Job: seal and grip two round cables where they leave a motor under a plastic hood. It is needed 20,000 times a year.

Heights are from the flat metal seat, depths from the hood's front face:

- Cables: 6.4 mm each, centres 4 mm either side of the middle and 4.5 mm high.
- Hood outlet: 16.2 mm wide and 8.7 high, open at the seat, upper corners rounded to 3.5 mm.
- Hood wall: 2 mm thick. Behind it are two ribs, 1.2 mm wide, at depths 5.4 and 8.4 mm, with the same opening as the outlet.
- Between wall and first rib the space is 18 mm wide and 12.5 high. Its faces have 1° of draft, so it narrows upward from the seat.
- The hood comes down from above and is screwed tight.
- The cables may be pulled or pushed by hand, and must not slip through.
- Dry dust, some oil on hands, up to about 90 °C.

The seal has to come from squeeze, and a firm hold on the cables from ties. NBR stays elastic at this heat and resists oil; it is pressed in a mould that opens along the cables.

The block follows the outlet's shape but is 9.2 mm high, 0.5 more than the opening. Under and over each cable there are 1.3 and 1.5 mm of rubber, so screwing the hood down squeezes it by 0.5 / 2.8, about 18%. That seals without crushing the jackets, but alone it does not hold a firm pull. Even with the full 18% all across a cable, NBR of about 5 MPa presses with 0.9 MPa. On the 6.4 x 4.4 mm under wall and ribs that is 25 N above the cable and 25 N below, and at a friction of 0.7 it holds about 35 N, where a firm hand pull reaches 100 N. So a 2.5 mm wide cable tie of heat-stabilised nylon is drawn tight round each jacket just behind the block, with its head on top so that it catches on the second rib; the jackets must reach 15 mm deep for it, which is asked of the leads' designer. A push with the hand close to the hood can pass 35 N too, and that tie does not stop it. So each jacket has a second such tie close in front of the hood, its head also on top, where it meets the hood's front face above the outlet. At 9 mm long, the block reaches under both ribs.

A tool draws each tie to 40 N, half its rated strength. The tie then presses on the jacket with 2π x 40 = 250 N all round, and at a friction of 0.5 it holds about 125 N by itself. Nylon slackens in the heat: with the block's 35 N, the tie must keep 21 N of its tension to hold 100 N. Leads aged at 90 °C in their hood must therefore pass a 100 N pull and push before the first series. The straps are about 1 mm thick, so the two between the cables take 2 mm where 1.6 mm is free, and the soft jackets give way by 0.2 mm each. All four ties are bought, and the program below builds the block alone. They go on before the hood, 0.5 mm clear of the block's ends, so that the hood comes down between them.

A collar, 17 mm wide and 11.5 high, stands between the hood's wall and the first rib. It is 2.2 mm thick in a space of 2.8 mm at the seat and 2.4 mm at the collar's top, so it drops in easily, and it stops the grommet from moving either way. The two 6.4 mm holes leave a 1.6 mm web between the cables.

CAD program (OpenSCAD, mm):

```openscad
// Twin grommet. Squeezed on the cables by the hood's outlet and ribs; its collar lies between them, and keeps it in place.
//
// Cable ties behind it and in front of the hood take a firm pull or push.

$fn = 96;
eps = 0.01;

HOOD_DRAFT = 1;
CABLE_D = 6.4;
CABLE_X = 4;
CABLE_H = 4.5;
OUTLET_W = 16.2;
OUTLET_H = 8.7;
OUTLET_R = 3.5;
SQUEEZE = 0.5;  // the squeeze is 18% of the rubber under and over a cable
COLLAR_AT = 2.3;
COLLAR_L = 2.2;
CLAMP_RIB = 1.2;
HOOD_RIBS = [5.4, 8.4];

length = HOOD_RIBS[1] + CLAMP_RIB / 2;

// An outlet's section: open at the seat, round at the top, with draft.
module arch(width, height, radius) {
    below = 2 * radius;  // the lower corners are rounded down here, and cut off at the seat
    lean = (height + below) * tan(HOOD_DRAFT);
    intersection() {
        offset(r = radius) offset(delta = -radius)
            polygon([
                [width / 2 + lean, -below],
                [width / 2, height],
                [-width / 2, height],
                [-width / 2 - lean, -below]
            ]);
        translate([-width, 0]) square([2 * width, height + 1]);
    }
}

module grommet() {
    rotate([90, 0, 0])
        difference() {
            union() {
                linear_extrude(length)
                    arch(OUTLET_W, OUTLET_H + SQUEEZE, OUTLET_R);
                translate([0, 0, COLLAR_AT])
                    linear_extrude(COLLAR_L)
                        arch(OUTLET_W + 0.8, OUTLET_H + 2.8, 1.5);
            }
            for (x = [-CABLE_X, CABLE_X])
                translate([x, CABLE_H, -eps])
                    cylinder(d = CABLE_D, h = length + 2 * eps);
        }
}

grommet();
```
